- Job: the upper link of a parallelogram that keeps a camera head level, and the guarded way for the head's cable.
- Datum: the lower pivot, x along the arm; "front" faces forward when it is raised.
- Pivots at x = 0 and 312, each between lugs 32 apart. Each has two flanged bushes: outside 10, sleeve 9 long, flange 15 × 0.95.
- Cable: 4.5 mm, with a 10 mm plug. It comes from behind, over the lower pivot pin, and leaves at the front just below the upper pivot.
- Two screwed cover strips, 13 wide and 2 thick: front, x = 16 to 125; rear, x = 84 to 304. M2.5 screws 4.5 from each end.
- Folded, its front lies over a deck 11 mm from the pivot line. The deck's top ends at x = 281, and the cable leaves beyond that edge.
- Load: 1 kN tension; side knocks. Swings 66°.
- Sewage; 120 a year.

A pull of 1 kN is small for this size, so the cable shapes the arm. I mill it from 6061-T6 bar and anodise it.

The eyes are 29.8 wide. With a flange each side they fill 31.7 of the 32 mm, and leave 0.3 of side play.

A 10.5 mm channel passes the 10 mm plug while the strips are off. Under them it is 6 deep, room for the 4.5 mm cable only, so the cable goes in before the strips. The foot is forked, so the cable runs over the pin between two tines. It then passes to the front channel, crosses to the rear one at x = 94 to 115, and comes out at the front at x = 272 to 294. Between the openings, each channel is half the basic 16 mm depth, so the other half stays as a wall. The strips lie flush in 2 mm recesses.

The weakest section is the forked eye: two tines 9.65 wide with 10 mm of metal round the bush hole, 193 mm², or 5 MPa.

The upper part is deeper at the front, 10.5 from the pivot line, and still clears the deck by 0.5.

The part in CadQuery (millimetres):

```python
"""Centre arm. The parallelogram's second link, and the cable's way up; x along it, y to its front."""

import math

import cadquery as cq

PITCH = {2: 0.4, 2.5: 0.45, 3: 0.5, 4: 0.7, 5: 0.8, 6: 1, 8: 1.25}
LIFT_L = 312
ARM_BUSH = (8, 10, 10, 15)
ARM_W, ARM_WAIST, ARM_T, ARM_CHEST, ARM_EYE_R, ARM_STEP = 29.8, 26, 16, 10.5, 10, 128
CHEST_BEVEL, CHEST_SPAN = 3, (150, 285)  # along both front edges of the arm's upper part, with round run-outs
STRIP_W, STRIP_T, CHANNEL_W, STRIP_END = 13, 2, 10.5, 4.5  # the channel lets the lift cable's plugs through
FRONT_STRIP, REAR_STRIP = (16, 125), (84, 304)
CABLE_FOOT, CABLE_IN, CABLE_CROSS, CABLE_OUT = (-20, 15), (26, 80), (94, 115), (272, 294)  # slots through the arm
LEFT = (1, 0, 0)
BACK = (0, 1, 0)
FORE = (0, -1, 0)
NECK_R = 6.5  # between the eyes and the flats, and in the waist's corners


def tapped(work, d, depth, points):
    """A blind thread, drilled two and a half pitches deeper."""
    work = work.pushPoints(points).hole(d, depth)
    return work.pushPoints(points).hole(d - PITCH[d], depth + 2.5 * PITCH[d])


ARM_FRONT, ARM_REAR = cq.Plane((0, ARM_T / 2, 0), LEFT, BACK), cq.Plane((0, -ARM_T / 2, 0), LEFT, FORE)


def lane(span, width, plane="XY"):
    return cq.Workplane(plane).pushPoints([((span[0] + span[1]) / 2, 0)]).slot2D(span[1] - span[0], width)


def strip_screws(span):
    return [(span[0] + STRIP_END, 0), (span[1] - STRIP_END, 0)]


# Where the neck fillets meet the flats (neck_x) and the eyes (eye_x, eye_y)
neck_x = math.sqrt((ARM_EYE_R + NECK_R) ** 2 - (ARM_T / 2 + NECK_R) ** 2)
eye_x = neck_x * ARM_EYE_R / (ARM_EYE_R + NECK_R)
eye_y = (ARM_T / 2 + NECK_R) * ARM_EYE_R / (ARM_EYE_R + NECK_R)

arm = (
    cq.Workplane("XY")
    .moveTo(neck_x, -ARM_T / 2)
    .lineTo(LIFT_L - neck_x, -ARM_T / 2)
    .tangentArcPoint((LIFT_L - eye_x, -eye_y), relative=False)
    .threePointArc((LIFT_L + ARM_EYE_R, 0), (LIFT_L, ARM_EYE_R))
    .lineTo(CABLE_OUT[1], ARM_CHEST)
    .lineTo(ARM_STEP, ARM_CHEST)
    .lineTo(ARM_STEP, ARM_T / 2)
    .lineTo(neck_x, ARM_T / 2)
    .tangentArcPoint((eye_x, eye_y), relative=False)
    .threePointArc((-ARM_EYE_R, 0), (eye_x, -eye_y))
    .tangentArcPoint((neck_x, -ARM_T / 2), relative=False)
    .close()
    .extrude(ARM_W / 2, both=True)
)

waist = (
    cq.Workplane("XZ")
    .polyline([(ARM_EYE_R, ARM_W), (ARM_EYE_R + 2, ARM_WAIST / 2), (ARM_STEP, ARM_WAIST / 2), (ARM_STEP + 2, ARM_W)])
    .close()
    .extrude(ARM_T, both=True)
    .edges("|Y")
    .edges("<Z")
    .fillet(NECK_R)
)
arm = arm.cut(waist).cut(waist.mirror("XY"))

for way in (-1, 1):
    chest = (
        cq.Workplane("XZ", origin=(sum(CHEST_SPAN) / 2, ARM_CHEST, way * (ARM_W / 2 + 1)))
        .slot2D(CHEST_SPAN[1] - CHEST_SPAN[0] + 2 * (CHEST_BEVEL + 1), 2 * (CHEST_BEVEL + 1))
        .extrude(CHEST_BEVEL + 0.5, taper=45)
    )
    arm = arm.cut(chest)

arm = (
    arm.copyWorkplane(cq.Workplane("XY", origin=(0, 0, ARM_W / 2)))
    .pushPoints([(0, 0), (LIFT_L, 0)])
    .cskHole(ARM_BUSH[1], ARM_BUSH[1] + 2 * 0.3, 90)
)

# The cable enters the forked foot over the pin, runs under the front strip, crosses, runs under the rear strip and leaves at the front
for face, strip, channel in (
    (ARM_FRONT, FRONT_STRIP, (CABLE_IN[0], CABLE_CROSS[1])),
    (ARM_REAR, REAR_STRIP, (CABLE_CROSS[0], CABLE_OUT[1])),
):
    arm = arm.cut(lane((strip[0] - 0.3, strip[1] + 0.3), STRIP_W + 0.6, face).extrude(-STRIP_T))
    arm = arm.cut(lane(channel, CHANNEL_W, face).extrude(-ARM_T / 2))
    seat = cq.Workplane(face).workplane(offset=-STRIP_T)
    arm = tapped(arm.copyWorkplane(seat), 2.5, ARM_T / 2 - STRIP_T, strip_screws(strip))
arm = arm.cut(lane((CABLE_FOOT[0], CABLE_IN[1]), CHANNEL_W, "XZ").extrude(ARM_T))
for span in (CABLE_FOOT, CABLE_IN, CABLE_CROSS, CABLE_OUT):
    arm = arm.cut(lane(span, CHANNEL_W, "XZ").extrude(ARM_T, both=True))

result = arm
```
